While a 135 kg injection mould hangs from a hoist its two halves must not part, so a link is screwed across the parting line on one flat side; before production the toolmaker swings it round and parks it on the moving half, where it must stay clear of the parting line. The moving half has two M8 threads 25 mm from the parting line and 50 mm apart, and the fixed half has one M8 thread 25 mm beyond the line, opposite the first; all are 14 mm deep and take M8 x 16 screws. The clamp plates stand out 25 mm past this side, and link and screw heads must stay within that; allow for the mould's whole weight, taken as 1,400 N, pulling along the link, and for 20 moulds a year.

Both positions need the same 50 mm between screws, so one flat link with two holes does both jobs. It is laser cut from 6 mm S235 sheet, which needs no tooling for 20 a year, then tumbled to dull the edges and painted against rust.

The link is 25 mm wide with round ends, 75 mm overall. Parked, its edge lies 25 - 12.5 = 12.5 mm from the parting line, so the mould opens freely.

The weakest section is beside a hole: 1,400 / ((25 - 9) x 6) = 15 MPa, far below the 235 MPa yield.

The 9 mm holes leave 0.5 mm round each M8 screw, enough for small errors between threads in two separate plates. With 6 mm of strap under the head, an M8 x 16 screw keeps 10 mm in the thread. Strap and head together stand 14 mm out, inside the 25 mm allowed.

The part in build123d (millimetres):

```python
"""Transport strap."""

from build123d import *

METRIC = {5: (0.8, 4.2, 5.5, 10), 6: (1, 5, 6.6, 11), 8: (1.25, 6.8, 9, 14), 12: (1.75, 10.2, 13.5, 20), 16: (2, 14, 17.5, 26)}
STRAP_PITCH, STRAP_W, STRAP_T = 50, 25, 6
STRAP_HOLES = [(0, 0), (0, STRAP_PITCH)]
UP = (0, 0, 1)
STAND = (Align.CENTER, Align.CENTER, Align.MIN)


def at(z, points):
    return [(x, y, z) for x, y in points]


def facing(point, way):
    return Plane(point, z_dir=way).location


def holes(mouths, way, *steps):
    """Stepped holes; each step is a diameter and its depth from the mouth."""
    with Locations(*[facing(mouth, way) for mouth in mouths]):
        for d, depth in steps:
            Cylinder(d / 2, depth, align=STAND, mode=Mode.SUBTRACT)


with BuildPart() as strap:
    with BuildSketch():
        SlotCenterPoint((0, STRAP_PITCH / 2), STRAP_HOLES[1], STRAP_W)
    extrude(amount=STRAP_T)
    holes(at(0, STRAP_HOLES), UP, (METRIC[8][2], STRAP_T))

result = strap.part
```
